This is the body of a centrifuge rotor (3,000 a year, wiped with ethanol) that carries four swinging buckets at 3,900 rpm, their swing axes 128 mm from the rotor axis, 90 degrees apart, in the datum plane. Each bucket is 137 mm across its two flat pads, whose grooves are 25.2 mm wide, round-ended and open below, with stops 58.2 mm from the bucket's middle; its tubes stand up to 59 mm above the swing axis within a 107 mm circle, its two latch lugs, flush with the pads and 24 mm wide at the top, up to 47.5 mm, and it pulls outward with up to 39 kN, perhaps beside an empty neighbour at 17 kN. A hub with a 40.06 mm spigot, 16 mm long, enters from below against a face 20 mm under the datum, while a 14.8 mm nut passes down the centre, its 21 mm thrust washer lying 6 mm above the datum, under a 55 mm plate 20 mm above the datum on three M4 screws at 19.5 mm radius from 105 degrees.

Two neighbouring buckets can share an arm, so four arms run along the diagonals. Each is 10.5 × 40 mm and sees 2 × 19.5 × cos 45° = 27.6 kN, or 66 MPa. An empty neighbour adds bending of about 420 MPa, which calls for steel: 42CrMo4, drop forged and tempered to 38 HRC before milling.

The forging parts in the pivot plane, with 5 degrees of draft. Each arm forks into two cheeks tied by an 8 mm web with a bored boss. The bucket openings are milled to 141 mm between cheeks, 2 mm clear of each pad.

The pivots are solid with the cheeks, because a pressed pin would have only about 12 mm of cheek to hold it. They are 25 mm across, for 0.2 mm of play, and end 58.5 mm from the middle, 0.3 mm short of the stops. R5 roots spread the bending and suit a ball cutter. The hub's seat is bored 40 H7 and 0.4 mm deeper than the spigot, so the shoulder seats first.

The part in CadQuery (millimetres):

```python
"""Yoke."""

from math import cos, radians, sin, sqrt, tan
import cadquery as cq

PIVOT = 128  # rotor axis to a bucket's swing axis
ARM_H, ARM_W, CORE, BLEND = 40, 10.5, 32.5, 20
TOP = ARM_H / 2
CHEEK, CHEEK_R, CHEEK_ROOT, CHEEK_TIP, CROTCH_R = 70.5, 22, 85, 81, 16
WEB_EDGE, WEB_T, WEB_SLOPE, WEB_R = 159, 8, 5, 7
BOSS_AT, BOSS_D, BOSS_H, BOSS_HOLE = 144.5, 22, 22, 12
FORGE_DRAFT, FORGE_STOCK, FORGE_R = 5, 2.5, 3
PIN_D, PIN_L, PIN_ROOT, PIN_BREAK = 25, 12, 5, 1.5
SEAT_ROOM, SEAT_BREAK = 0.4, 0.7
SPIGOT_D = 40
SPIGOT_L = 16
STUD_PITCH = 1.5
NUT_TURNS = 6
COLLAR_H = 3
WELL_D = 22
NUT_HOLE = 15.5
SHIM_T = 1
COLLAR_Z = TOP - NUT_TURNS * STUD_PITCH - SHIM_T - COLLAR_H
WELL_FLOOR = COLLAR_Z - SHIM_T
SCREWS, SCREW_AT, SCREW_START = 3, 19.5, 105
SCREW_D = 4
SCREW_THREAD = 8
SCREW_DRILLED = 12
FORGE_LEAN = tan(radians(FORGE_DRAFT))


def ring(radius, count, start=0):
    return [(radius * cos(radians(start + 360 * k / count)), radius * sin(radians(start + 360 * k / count))) for k in range(count)]


def section(points):
    """A closed outline through corners (u, v) or (u, v, radius)."""
    corners = [p[:2] for p in points]
    sketch = cq.Sketch().polygon(corners + corners[:1])
    for u, v, radius in [p for p in points if len(p) == 3]:
        sketch = sketch.vertices(cq.selectors.NearestToPointSelector((u, v, 0))).fillet(radius).reset()
    return sketch


def turned(profile):
    """A body of revolution through corners (r, z) or (r, z, radius)."""
    return cq.Workplane("XZ").placeSketch(section(profile)).revolve(360, (0, 0, 0), (0, 1, 0))


def drilled(d, depth, point=140):
    """A blind hole down from z = 0, with the point of its drill."""
    return turned([(0, 0), (d / 2, 0), (d / 2, -depth), (0, -depth - d / 2 / tan(radians(point / 2)))])


PIN_PLACES = [
    cq.Location((0, 0, 0), (0, 0, 1), 90 * k) * cq.Location((PIVOT, side * CHEEK, 0), (1, 0, 0), 90 * side)
    for k in range(4)
    for side in (1, -1)
]


def gap_outline(stock=0):
    """The opening for the bucket on +x: cheek, arm, core, arm, cheek."""
    cheek, core, arm = CHEEK - stock, CORE + stock, (ARM_W / 2 + stock) * sqrt(2)
    half = [(PIVOT + 2 * CHEEK_R, cheek), (cheek + arm, cheek, BLEND - stock), (core, core - arm, BLEND - stock)]
    return half + [(x, -y, *r) for x, y, *r in reversed(half)]


def crotch(grow=0):
    """The opening between the two cheeks of the head on +x, +y."""
    end, root, tip = PIVOT + CHEEK_R + 5, CHEEK_ROOT - grow, CHEEK_TIP - grow
    return section([(end, tip), (end, end), (tip, end), (root, root, CROTCH_R + grow)])


def space_above(origin, normal):
    """A block on the plane through origin, large enough to trim a web."""
    return cq.Workplane(cq.Plane(origin=origin, normal=normal)).rect(4 * WEB_EDGE, 4 * WEB_EDGE).extrude(WEB_EDGE)


def web():
    """The upper half of the web that ties the two cheeks of a head, with its boss."""
    near, slope = CHEEK + 8.5, tan(radians(WEB_SLOPE))
    far, edge = WEB_EDGE * sqrt(2) - near, ring(WEB_EDGE, 1, 45)[0]
    boss_x, boss_y = ring(BOSS_AT, 1, 45)[0]
    boss = turned([(0, 0), (BOSS_D / 2 + BOSS_H / 2 * FORGE_LEAN, 0), (BOSS_D / 2, -BOSS_H / 2, 1.5), (0, -BOSS_H / 2)])

    hollow = (
        cq.Workplane("XY", origin=(0, 0, -TOP))
        .placeSketch(crotch(TOP * FORGE_LEAN + 0.2))
        .extrude(TOP + WEB_T, taper=FORGE_DRAFT)
        .cut(space_above((*edge, -WEB_T / 2), (-slope, -slope, sqrt(2))))
    )
    hollow = hollow.faces(">Z").edges().sort(lambda e: e.Center().Length)[:3].fillet(WEB_R)
    hollow = hollow.cut(boss.translate((boss_x, boss_y, 0)))

    def at_boss_foot(e):
        c = e.Center()
        return e.BoundingBox().zmin > 2 - BOSS_H / 2 and sqrt((c.x - boss_x) ** 2 + (c.y - boss_y) ** 2) < BOSS_D / 2

    hollow = hollow.edges().filter(at_boss_foot).fillet(2)

    return (
        cq.Workplane("XY")
        .polyline([(near, near), (far, near), (near, far)])
        .close()
        .extrude(TOP, taper=FORGE_DRAFT)
        .cut(space_above((*edge, WEB_T / 2 + WEB_R), (slope, slope, sqrt(2))))
        .cut(hollow.mirror("XY"))
    )


def yoke_forging():
    """The yoke as forged, but without the pivots forged on it, parted in their plane, with stock in the four openings."""
    end = PIVOT + CHEEK_R + 3
    outline = cq.Sketch().rect(2 * end, 2 * end)
    for k in range(4):
        outline = outline.face(section(gap_outline(FORGE_STOCK)), angle=90 * k, mode="s")
        outline = outline.face(crotch(), angle=90 * k, mode="s")
    forging = cq.Workplane("XY").placeSketch(outline).extrude(TOP, taper=FORGE_DRAFT)
    for side in ("XZ", "YZ"):  # round ends of the cheeks
        forging = forging.intersect(
            cq.Workplane(side)
            .center(0, TOP - CHEEK_R)
            .slot2D(2 * PIVOT + 2 * CHEEK_R, 2 * CHEEK_R)
            .extrude(end, both=True)
        )
    forging = forging.faces(">Z").edges().filter(lambda e: e.Length() > TOP).fillet(FORGE_R)
    head_web = web()
    for k in range(4):
        forging = forging.union(head_web.rotate((0, 0, 0), (0, 0, 1), 90 * k))
    return forging.mirror("XY", union=True)


def pivot():
    r, foot = PIN_D / 2, PIN_D / 2 + PIN_ROOT + 0.5
    return turned([(0, -1), (foot, -1), (foot, 0), (r, 0, PIN_ROOT), (r, PIN_L - PIN_BREAK), (r - PIN_BREAK, PIN_L), (0, PIN_L)])


yoke = yoke_forging()
gap = cq.Workplane("XY").placeSketch(section(gap_outline())).extrude(ARM_H, both=True)
for k in range(4):
    yoke = yoke.cut(gap.rotate((0, 0, 0), (0, 0, 1), 90 * k))

yoke = (
    yoke.copyWorkplane(cq.Workplane("XY", origin=(0, 0, BOSS_H / 2)))
    .polarArray(BOSS_AT, 45, 360, 4)
    .cskHole(BOSS_HOLE, BOSS_HOLE + 2 * SEAT_BREAK, 90)
)

# well for the nut and holes for the plate
top = cq.Workplane("XY", origin=(0, 0, TOP))
yoke = yoke.copyWorkplane(top).cboreHole(NUT_HOLE, WELL_D, TOP - WELL_FLOOR)
yoke = yoke.copyWorkplane(top).polarArray(SCREW_AT, SCREW_START, 360, SCREWS).hole(SCREW_D, SCREW_THREAD)
for x, y in ring(SCREW_AT, SCREWS, SCREW_START):
    yoke = yoke.cut(drilled(3.3, SCREW_DRILLED).translate((x, y, TOP)))

# seat of the hub
bottom = cq.Workplane(cq.Plane(origin=(0, 0, -TOP), xDir=(1, 0, 0), normal=(0, 0, -1)))
yoke = yoke.copyWorkplane(bottom).cskHole(SPIGOT_D, SPIGOT_D + 2 * SEAT_BREAK, 90, SPIGOT_L + SEAT_ROOM)

pin = pivot().val()
for place in PIN_PLACES:
    yoke = yoke.union(cq.Workplane(obj=pin.moved(place)))

result = yoke
```
